Steel straps sling a liquid vessel under a drone. Each strap end turns outward into an ear that is bolted up against a rail. The ear is too thin to hold its shape alone, and this part must back it.

Datum: the outer face of the strap's upright leg.

- Strap: 1 mm stainless, 20 mm wide. The bend between leg and ear has an inside radius of 2 mm.
- The ear runs out to 27 mm.
- An M6 bolt comes down through rail and ear at 17 mm. Its locknut, 10 mm across flats, goes on below this part.
- The bolt reaches 17.5 mm below the ear, and the nut is 7 mm high.
- Pull on each strap leg: about 250 N in a 2 g landing.
- 200 a year.

Left alone, the 1 mm ear would bend open, because the bolt sits 17 mm out from the pull. The backing has to reach from the bolt right up to the strap's bend.

I saw 20 mm lengths, the strap's width, from 25 × 6 mm flat 6061. The long edges are rounded to 2 mm, so one nests in the bend and the strap does not pull over a sharp corner.

A 6.6 mm hole takes the bolt. It is off centre, with the long side toward the leg. At the hole, 13.4 mm of width is left, with a modulus of 80 mm³. The stress is 250 × 17.5 / 80 = 55 MPa, under a quarter of yield. The 6 mm thickness also leaves enough bolt for the locknut.

The part in OpenSCAD (millimetres):

```openscad
// Strap block.
//
// The origin is the middle of the 25 x 6 section, at one sawn end. x runs outward along the ear,
// with the outer face of the strap's leg at x = -12.8; z runs across the strap's width.

$fn = 96;

CLEAR_6 = 6.6;
STRAP_W = 20;
STRAP_BEND_R = 2;
VESSEL_R = 145;
SLING_BOLT = 163;
// backs each ear of the vessel's straps up to its bend
BLOCK_W = 25;
BLOCK_T = 6;
BLOCK_X = VESSEL_R + 13.8;
eps = 0.01;

module section() {
    offset(r = STRAP_BEND_R)
        square([BLOCK_W - 2 * STRAP_BEND_R, BLOCK_T - 2 * STRAP_BEND_R], center = true);
}

difference() {
    linear_extrude(height = STRAP_W)
        section();

    translate([SLING_BOLT - BLOCK_X, BLOCK_T / 2 + eps, STRAP_W / 2])
        rotate([90, 0, 0])
            cylinder(d = CLEAR_6, h = BLOCK_T + 2 * eps);
}
```
